Wheel toe is set by screwing a steering shank into a sleeve. We need the piece that locks the setting by tightening against the sleeve's flat end.

The shank has a right-hand 11/16-18 thread, 17.46 mm in diameter and 72 mm long. The sleeve's adjustment needs 60 mm of it, which leaves 12 mm for your part. Mechanics use inch spanners and may put it on either way round. The steering load of 5 kN passes through the shank into the sleeve; your part only has to keep the threads tight against each other. Allow for road salt, and for 100,000 a year.

The nut is 8.5 mm thick, six pitches of thread, and leaves 63.5 mm of the shank for the sleeve. At 23.8 mm across flats it takes a 15/16 inch spanner and keeps 3.2 mm of wall outside the thread.

Both faces are alike, with 30° chamfers on the corners and a small countersink at the thread, so either can go against the sleeve.

It clamps but does not carry the steering force, so plain C10C is enough. The blank is cold formed and pierced, then tapped and zinc plated, with no hardening.

The part in CadQuery (millimetres):

```python
"""Jam nut."""

from math import cos, radians, tan
import cadquery as cq

SHANK_THREAD = 17.46
JAM_AF, JAM_H = 23.8, 8.5
NUT_CHAMFER, NUT_INSET, NUT_SINK = 30, 0.1, 0.3


def slope(angle):
    return tan(radians(angle))


def hexagon(across, height):
    """A nut's body, its corners chamfered on both faces."""
    r = across / 2
    reach = r / 5
    drop = reach * slope(NUT_CHAMFER)
    envelope = (
        cq.Workplane("XZ")
        .polyline([
            (0, 0),
            (r - NUT_INSET, 0),
            (r + reach, drop),
            (r + reach, height - drop),
            (r - NUT_INSET, height),
            (0, height),
        ])
        .close()
        .revolve(360, (0, 0, 0), (0, 1, 0))
    )
    return (
        cq.Workplane("XY")
        .polygon(6, across / cos(radians(30)))
        .extrude(height)
        .intersect(envelope)
    )


result = (
    hexagon(JAM_AF, JAM_H)
    .faces(">Z")
    .workplane()
    .hole(SHANK_THREAD)
    .faces("|Z")
    .edges(cq.selectors.RadiusNthSelector(0))
    .chamfer(NUT_SINK)
)
```
